A board is pushed into a magazine by an arm that swings up behind it and drops again so that the next board can pass over. The arm sits on the 6 mm shaft of a rotary air actuator, which has a flat and stands out 9 mm; this axis is the datum, with x in the pushing direction. A plastic tip, fixed by two M3 screws at x = 88 and 97, z = 43, meets the board's edge at x = 105, about 48 mm up. The flat top of the slide lies 12 mm below the axis and reaches 24 mm either way. Swung down by 22°, the arm must stay below z = 22. The push is 24 N, 30 N at peak, but the actuator gives only 0.3 N m. Sixty arms are needed each year.

The push decides the shape. At 30 N and 48 mm above the axis it turns the arm upward with 1.44 N m, almost five times what the actuator can hold. So the arm gets a heel behind the axis, which lands on the slide's top as the arm comes up. The actuator, still under air, adds its own 0.3 N m, so about 18.5 mm from the axis the heel presses with (1.44 + 0.3) / 0.0185 = 94 N. The actuator's torque only has to swing the arm, but its shaft carries the heel's force and the push together, √(94² + 30²) = 99 N sideways. Small rotary actuators are often allowed much less, so one whose shaft may take at least 100 N sideways must be chosen before the arm is made.

The arm is a flat outline milled from 6.35 mm 6061-T6 and anodised. It rises from the axis to the tip's two screw holes. The belly is kept 8 mm below the axis, so with the arm down it still clears the slide by over 1.5 mm. The head's highest corner then lies about 16 mm above the axis, under the limit.

A 6 mm bore takes the shaft. An M3 set screw, reached from behind, above the heel, bears on the flat.

CAD program (CadQuery, mm):

```python
"""Pusher arm. Drawn raised, about its pivot; its heel then bears on the slide and takes the push's turning moment."""

import cadquery as cq

T6 = 6.35
FREE = {3: 3.4, 4: 4.5, 5: 5.5, 6: 6.6, 8: 9, 10: 11}
FINGER_REACH = 105
FINGER_SCREWS = [(FINGER_REACH - 17, 43), (FINGER_REACH - 8, 43)]


def prism(corners, amount):
    """Extrudes an (x, z) outline toward +y; a corner's third number is its radius."""
    body = cq.Workplane("XZ").polyline([c[:2] for c in corners]).close().extrude(-amount)
    for x, z, radius in corners:
        body = body.edges(cq.selectors.NearestToPointSelector((x, amount / 2, z))).fillet(radius)
    return body


tip = FINGER_REACH - 2
arm = prism([(-12, -4, 1), (-23, -5, 2), (-23, -12, 1), (-14, -12, 1), (-6, -8, 4), (8, -8, 4),
             (tip, 36, 2), (tip, 50, 2), (tip - 22, 50, 4), (0, 9, 8), (-12, 9, 4)], T6)
arm = (
    arm
    .cut(cq.Workplane("XZ").circle(6 / 2).extrude(-T6))
    .cut(cq.Workplane("YZ", origin=(0, T6 / 2, 0)).circle(3 / 2).extrude(-12))
    .cut(cq.Workplane("XZ").pushPoints(FINGER_SCREWS).circle(FREE[3] / 2).extrude(-T6))
)

result = arm
```
